A 430 g battery, often with a 227 g load on top, is strapped down on the flat deck of a quadcopter. It must not slide when the aircraft tilts or bumps a wall, and screw heads on the deck must not press into its cells.

Take the middle of the battery's 44 (x) by 74 (y) mm underside as datum. Its long lower edges are rounded 11.5 mm, so it rests on a flat 21 mm wide. Under it are four button heads at (±10, 16) and (±10, 36), each 5.7 mm across and 1.65 mm high. Strap slots run along both sides from x = 21 outward. More screw heads stand at (±23, 39) and (±23, -43). The battery comes off several times a day. 300 pads a year.

Grip and a little cushioning are the whole job, so the pad is EPDM rubber with an adhesive back, cut from 3 mm sheet. The strap presses the battery into it and friction does the rest. The adhesive keeps it on the deck when batteries are changed.

At 3 mm the rubber stands 1.35 mm above the screw heads, which leaves room for it to squash under the strap. The pad is 34 mm wide, clear of the strap slots and the outer screws, and 80 mm long, 3 mm past each end of the battery.

Two 7 mm holes clear the nearer heads. At the farther pair a 7 mm hole would leave only 0.5 mm of rubber at the pad's end, which would tear, so these are slots open to the edge. The corners are rounded 5 mm so that they do not peel.

The model, in CadQuery:

```python
"""Battery pad. z = 0 is its glued face, 3 mm below the datum.

ESC_Y (the middle of the four heads under the battery) and PACK_Y (the
battery's middle) are measured from the aircraft's middle.
"""

import cadquery as cq

ESC_Y = 28
ESC_HOLES = [(x, y) for x in (-10, 10) for y in (-10, 10)]  # 20 x 20 stack
PACK_Y = 2
PAD_W, PAD_L, PAD_T = 34, 80, 3
ESC_MOUNTS = [(x, ESC_Y + y) for x, y in ESC_HOLES]

holes = (
    cq.Workplane("XY")
    .pushPoints([(x, y - PACK_Y) for x, y in ESC_MOUNTS[::2]])
    .circle(3.5)
    .extrude(PAD_T)
)
slots = (
    cq.Workplane("XY")
    .pushPoints([(x, y - PACK_Y + 3) for x, y in ESC_MOUNTS[1::2]])
    .slot2D(13, 7, 90)
    .extrude(PAD_T)
)

pad = (
    cq.Workplane("XY")
    .rect(PAD_W, PAD_L)
    .extrude(PAD_T)
    .edges("|Z")
    .fillet(5)
    .cut(holes)
    .cut(slots)
)

result = pad
```
